- Moves one contact of a vacuum switch by 8 mm, 10 mm at most, and carries 400 A at no more than 3.5 A/mm².
- Datum: the seat of a bellows, 31 mm in the bore, which surrounds the stem on the outer side.
- Inward: a contact with a socket 16 mm across and 2 mm deep, its bottom 23.5 mm away. A splash cup with a 16.2 mm hole seats 4 mm away.
- Outward: a plastic guide, bored 20 mm, from 11.5 to 49 mm. Its inner end is the stop after 10 mm of travel. Two opposite keys, 3.8 mm wide, reach in to 8.75 mm from the axis and run on to the guide's outer face at 57 mm.
- A terminal clamp, 16 mm in the bore and 12 mm thick, seats at 65 mm.
- A 3/8-16 UNC steel stud enters the outer end by 20 mm and pushes with 650 N.
- Contact wear of up to 2 mm must be readable at the guide.
- Brazed near 900 °C; 12,000 a year.

One copper piece carries the current without a joint, so I head it from oxygen-free copper, turn it and mill the keyways in one holding.

A collar, 36 mm across and 4 mm thick, separates the cup from the bellows. Its 30.8 mm spigot centres the bellows and stands 1.5 mm high, so it meets the guide after exactly 10 mm. The shank is 19.9 mm across and runs with 0.1 mm play.

The outer 20 mm are turned to 15.95 mm, and the step is the clamp's seat. Round the stud, 129 mm² remain and carry 3.1 A/mm². The hole is tapped 23 mm deep, so the stud reaches its full 20 mm and backs the copper under the clamp.

The keyways are 4 mm wide and 1.45 mm deep. Their floor lies 8.5 mm from the axis, outside the clamp's fit, so the cutter runs out over the step without marking that fit. A ring groove 2 mm above the guide sinks level with it at the wear limit.

CAD program (CadQuery, mm):

```python
"""Moving stem. z runs outward along the axis; the bellows' seat, the brief's datum, is at z = 56.5. The bellows stands on the collar, the clamp on the shank's end."""

from math import radians, tan
import cadquery as cq

PLAY = 0.05  # taken off each shaft in a machined bore
SHEET_PLAY = 0.2  # taken off each spigot in a pierced or formed hole
EDGE = 0.4  # broken edges
DRILL_POINT = 140
ENVELOPE_L = 101
SEAL_RING = dict(d=71, high=7, t=0.46, bend=1.2, hole=60, flange=75, flare=0.5)  # thin, so that it yields between plate and ceramic
PLATE_T = 2.5
SPIGOT_H = 1  # centres the seal ring
MOVING_HUB_H = 4.5
NECK_H = 1.5  # the spigots on plate and stem that take the bellows' cuffs
BELLOWS_BORE = 31
BELLOWS_L = 46
STEM_D, STEM_END_Z = 16, 141.5
SHANK_D, COLLAR_D, COLLAR_T = 20, 36, 4  # the moving stem in its guide, and its seat for the bellows
TOUCH_Z = 28
CONTACT_T = 7
SOCKET_H = 2
KEYS, KEYWAY_W, KEYWAY_DEEP, KEYWAY_L, KEYWAY_R = 2, 4, 1.5, 54, 8
WEAR, MARK_W, MARK_D = 2, 0.5, 19.5  # a ring on the stem sinks toward the guide as the contacts wear
GUIDE_PLAY = 0.1  # taken off the shank in the guide's bored length
GUIDE_FLANGE_T = 3
STUD_D = 25.4 * 3 / 8
STUD_CORE = 8
STUD_TAPPED = 23
STUD_DRILLED = 26
CLAMP_Z = 121.5
PLATE_Z = ENVELOPE_L + SEAL_RING["high"]
BELLOWS_Z = PLATE_Z - SPIGOT_H - MOVING_HUB_H - BELLOWS_L
COLLAR_Z = BELLOWS_Z - COLLAR_T
GUIDE_Z = PLATE_Z + PLATE_T
NOSE_Z = TOUCH_Z + CONTACT_T - SOCKET_H
MARK_Z = GUIDE_Z + GUIDE_FLANGE_T + WEAR


def point_h(d):
    return d / 2 / tan(radians(DRILL_POINT / 2))


def tapped_hole(d, tapped, core, drilled):
    """A blind hole down from z = 0, ending in the drill's point."""
    return (
        cq.Workplane("XZ")
        .polyline([(0, 0), (0, -drilled - point_h(core)), (core / 2, -drilled), (core / 2, -tapped), (d / 2, -tapped), (d / 2, 0)])
        .close()
        .revolve(360, (0, 0, 0), (0, 1, 0))
    )


def cylinder(d, low, high):
    return cq.Workplane("XY", origin=(0, 0, low)).circle(d / 2).extrude(high - low)


stud_hole = tapped_hole(STUD_D, STUD_TAPPED, STUD_CORE, STUD_DRILLED)
stem = cylinder(STEM_D - PLAY, NOSE_Z, STEM_END_Z).faces("<Z or >Z").edges().chamfer(EDGE)
collar = cylinder(COLLAR_D, COLLAR_Z, BELLOWS_Z).faces("<Z or >Z").edges().chamfer(EDGE)
neck = cylinder(BELLOWS_BORE - SHEET_PLAY, BELLOWS_Z, BELLOWS_Z + NECK_H)
shank = cylinder(SHANK_D - GUIDE_PLAY, BELLOWS_Z, CLAMP_Z).faces(">Z").edges().chamfer(EDGE)

mark = cq.Workplane("XY", origin=(0, 0, MARK_Z)).circle(SHANK_D / 2).circle(MARK_D / 2).extrude(MARK_W)
keyways = (
    cq.Workplane("XZ", origin=(0, 0, CLAMP_Z))
    .polarArray(SHANK_D / 2 - KEYWAY_DEEP + KEYWAY_R, 0, 360, KEYS)
    .slot2D(2 * KEYWAY_L + 2 * KEYWAY_R, 2 * KEYWAY_R, 90)
    .extrude(KEYWAY_W / 2, both=True)
)

result = (
    stem.union(collar)
    .union(neck)
    .union(shank)
    .cut(stud_hole.translate((0, 0, STEM_END_Z)))
    .cut(mark)
    .cut(keyways)
)
```
